Flux-cored solder wire spits when its core is sealed. This wheel feeds the wire and pierces its wall on the way. Datum: the motor's axis at the front face of the mounting plate; z forward.

- Motor shaft: 5 mm with a flat, ending at z = 26; rated 0.25 N m, 300°/s.
- Wire: 0.6 to 1.2 mm tin alloy, passing at z = 23; at least 40 mm/s.
- Counter wheel: parallel axis 20 mm away, rim 21.6 mm across, with a 90° groove at z = 23 whose floor is 19.7 mm across. It presses with 24 to 40 N.
- A brass gear, bore 12 mm and 4 mm wide, sits on this wheel from z = 15 to 19 and drives the counter wheel. It is pushed on from the rear and must not slip.
- Flux is mildly corrosive.
- 600 a year.

The edge must stay sharp and resist flux, so I use 420 stainless with the teeth hardened to 52 HRC.

The blade is 19.6 mm across and has 47 teeth, so it pierces the wire every 1.3 mm. At 300°/s it feeds 51 mm/s, and 0.25 N m gives about 25 N of pull. It is 0.6 mm thick, ground on both sides to an edge 0.1 mm wide. At the 20 mm distance the edge stands 0.35 mm above the groove's floor, so it cuts the thinnest wire without touching the wheel.

The disc behind the teeth is 17 mm across and clears the counter wheel's rim by 0.7 mm. It is also the shoulder for the gear, whose seat is ground to 12.04 mm for a press fit. The hub behind is 11.6 mm, so the gear slides on freely up to that seat.

Bore and outside are turned in one chucking so that the blade runs true. The teeth are hobbed. An M3 set screw at z = 8 bears on the shaft's flat.

CAD program (CadQuery, mm):

```python
"""Blade wheel. Its teeth drive the wire and pierce its wall, so that the flux doesn't spit; their bevels and the gear's seat are ground. It is locked on its shaft with its edge standing in the counter wheel's groove."""

import math
import cadquery as cq

SIDES = (-1, 1)
LEAD_IN = 0.5
NEMA17 = (42.3, 31, 22, 5)
WIRE_D = 23
GEAR_D = 15
GEAR_W = 4
HUB_D = 12
BLADE_M, BLADE_TEETH, BLADE_W, BLADE_EDGE, BLADE_DISC, BLADE_SPAN, BLADE_SCREW_D = 0.4, 47, 0.6, 0.1, 17, (2, 26), 8


def turned(*profile):
    """A body of revolution about Z from (diameter, z) points."""
    return cq.Workplane("XZ").polyline([(d / 2, z) for d, z in profile]).close().revolve(360, (0, 0), (0, 1))


def involute(plane, module, teeth, backlash):
    """Outline of a 20 degree spur gear with a tooth on +X."""
    r, pressure = module * teeth / 2, math.radians(20)
    base, root, top = r * math.cos(pressure), r - 1.25 * module, r + module
    roll = lambda q: math.tan(a := math.acos(min(base / q, 1))) - a
    half = lambda q: (math.pi * module / 2 - backlash) / (2 * r) + roll(r) - roll(q)
    polar = lambda q, a: (q * math.cos(a), q * math.sin(a))
    line = plane.moveTo(*polar(root, -half(root)))
    for k in range(teeth):
        a, step = 2 * math.pi * k / teeth, 2 * math.pi / teeth
        line = (
            line.threePointArc(polar(r, a - half(r)), polar(top, a - half(top)))
            .lineTo(*polar(top, a + half(top)))
            .threePointArc(polar(r, a + half(r)), polar(root, a + half(root)))
            .lineTo(*polar(root, a + step - half(root)))
        )
    return line.close()


HUB_FIT, BLADE_R = HUB_D + 0.04, BLADE_M * (BLADE_TEETH / 2 + 1)
BEVEL_R = BLADE_R - 2 * BLADE_M
seat = HUB_FIT

(back, front), disc = BLADE_SPAN, GEAR_D + GEAR_W
wheel = turned((0, back), (HUB_D - 0.4, back), (HUB_D - 0.4, GEAR_D - LEAD_IN), (seat, GEAR_D), (seat, disc), (BLADE_DISC, disc), (BLADE_DISC, front), (0, front))
blade = involute(cq.Workplane("XY", origin=(0, 0, WIRE_D - BLADE_W / 2)), BLADE_M, BLADE_TEETH, 0).extrude(BLADE_W)
wheel = wheel.union(blade)
for s in SIDES:
    side, edge = WIRE_D + s * BLADE_W / 2, WIRE_D + s * BLADE_EDGE / 2
    outer = 2 * BLADE_R - BEVEL_R
    wheel = wheel.cut(turned((2 * BEVEL_R, side), (2 * outer, 2 * edge - side), (2 * outer, side + s), (2 * BEVEL_R, side + s)))

# Shaft bore with its lead-in
wheel = wheel.faces("<Z").workplane(origin=(0, 0, back)).hole(NEMA17[3])
wheel = wheel.faces("<Z").edges(cq.selectors.RadiusNthSelector(0)).chamfer(LEAD_IN)

# Locking screw
wheel = wheel.cut(cq.Workplane("YZ", origin=(0, 0, BLADE_SCREW_D)).circle(3 / 2).extrude(HUB_D / 2))

result = wheel
```
